Please design the floor frame that ties together the two uprights of a home weight bench and carries the rear of its seat frame.

Take the line through the upright axes as datum. The uprights stand 1,000 mm apart. At each, your frame butts against a rear extension tube, 50.8 wide and 69.85 high. A saddle, 51.8 wide inside, covers the joint. It is held by a vertical M10 carriage bolt 55 ahead of the datum and a horizontal one 43 ahead, at mid-height. The bolts' square necks sit in plates outside your frame and reach into it; they need 15 mm holes there.

The seat strut bolts on 310 ahead of the datum, with two vertical M10 bolts 44 to each side of the middle, heads below. Two feet are welded underneath on that line, 330 from the middle.

Each upright brings 1.5 kN, the strut 2.2 kN. Indoor use; 20,000 a year.

The frame has to join three bolted places in one level plane, so I make it a single U of S235 rectangular tube, 50.8 x 69.85 x 2 mm, mandrel bent and powder coated. One bent length needs no corner welds.

The tall side stands upright, where the load bends it. The strut's 2.2 kN between feet 660 apart gives 1.1 kN x 286 mm = 315 N·m at the strut bolts. With the holes taken out, that is about 43 MPa.

The narrow side lies in the plane of the bends. Their centreline radius is 150 mm, about three times that width. The arms stay straight for 160 mm from their ends, so the bolt holes at 43 and 55 are well clear of the bends.

The vertical bolts come from below: 15 mm holes in the bottom wall clear their necks, and 11 mm holes in the top wall guide the shanks. The cross holes are 15 mm through both walls.

The model, in FreeCAD:

```python
"""Base."""

import math

import FreeCAD as App
import Part
from FreeCAD import Vector

WALL = 2
TUBE = 50.8
M10_HOLE = 11
NECK_HOLE = 15
SPAN = 1000
BASE_H, BASE_REACH, BASE_BEND = 69.85, 310, 150
TOP_BOLT_X, SIDE_BOLT_X = 55, 43
CHANNEL_BOLT_Y = 44
SIDES = (-1, 1)


def bent(w, h, corner, path):
    """A rounded rectangle along a path that starts at the end of an arm, on the line through the upright axes."""
    def at(y, z):
        return Vector(0, -SPAN / 2 + y, z)

    y, z = w / 2, h / 2
    inset = corner * (1 - math.sqrt(0.5))
    edges = []
    for s in SIDES:
        side_start, side_end = at(s * y, -s * (z - corner)), at(s * y, s * (z - corner))
        flat_start, flat_end = at(s * (y - corner), s * z), at(-s * (y - corner), s * z)
        next_side = at(-s * y, s * (z - corner))
        edges += [
            Part.LineSegment(side_start, side_end).toShape(),
            Part.Arc(side_end, at(s * (y - inset), s * (z - inset)), flat_start).toShape(),
            Part.LineSegment(flat_start, flat_end).toShape(),
            Part.Arc(flat_end, at(-s * (y - inset), s * (z - inset)), next_side).toShape(),
        ]
    section = Part.Wire(edges)
    return path.makePipeShell([section], True, False, 1)


BEND_X, BEND_Y = -BASE_REACH + BASE_BEND, SPAN / 2 - BASE_BEND
BEND_MID = BASE_BEND * math.sqrt(0.5)
BASE_PATH = Part.Wire([
    Part.LineSegment(Vector(0, -SPAN / 2, 0), Vector(BEND_X, -SPAN / 2, 0)).toShape(),
    Part.Arc(
        Vector(BEND_X, -SPAN / 2, 0),
        Vector(BEND_X - BEND_MID, -BEND_Y - BEND_MID, 0),
        Vector(-BASE_REACH, -BEND_Y, 0),
    ).toShape(),
    Part.LineSegment(Vector(-BASE_REACH, -BEND_Y, 0), Vector(-BASE_REACH, BEND_Y, 0)).toShape(),
    Part.Arc(
        Vector(-BASE_REACH, BEND_Y, 0),
        Vector(BEND_X - BEND_MID, BEND_Y + BEND_MID, 0),
        Vector(BEND_X, SPAN / 2, 0),
    ).toShape(),
    Part.LineSegment(Vector(BEND_X, SPAN / 2, 0), Vector(0, SPAN / 2, 0)).toShape(),
])
BASE_HOLES = [(x, s * y) for x, y in ((-TOP_BOLT_X, SPAN / 2), (-BASE_REACH, CHANNEL_BOLT_Y)) for s in SIDES]

base = bent(TUBE, BASE_H, 2 * WALL, BASE_PATH).cut(
    bent(TUBE - 2 * WALL, BASE_H - 2 * WALL, WALL, BASE_PATH)
)

for x, y in BASE_HOLES:
    underside = Vector(x, y, -BASE_H / 2)
    base = base.cut(Part.makeCylinder(M10_HOLE / 2, BASE_H, underside))
    base = base.cut(Part.makeCylinder(NECK_HOLE / 2, 2 * WALL, underside))

side_bolt = Part.makeCylinder(NECK_HOLE / 2, 2 * SPAN, Vector(-SIDE_BOLT_X, -SPAN, 0), Vector(0, 1, 0))
base = base.cut(side_bolt)

result = base.removeSplitter()
Part.show(result)
```
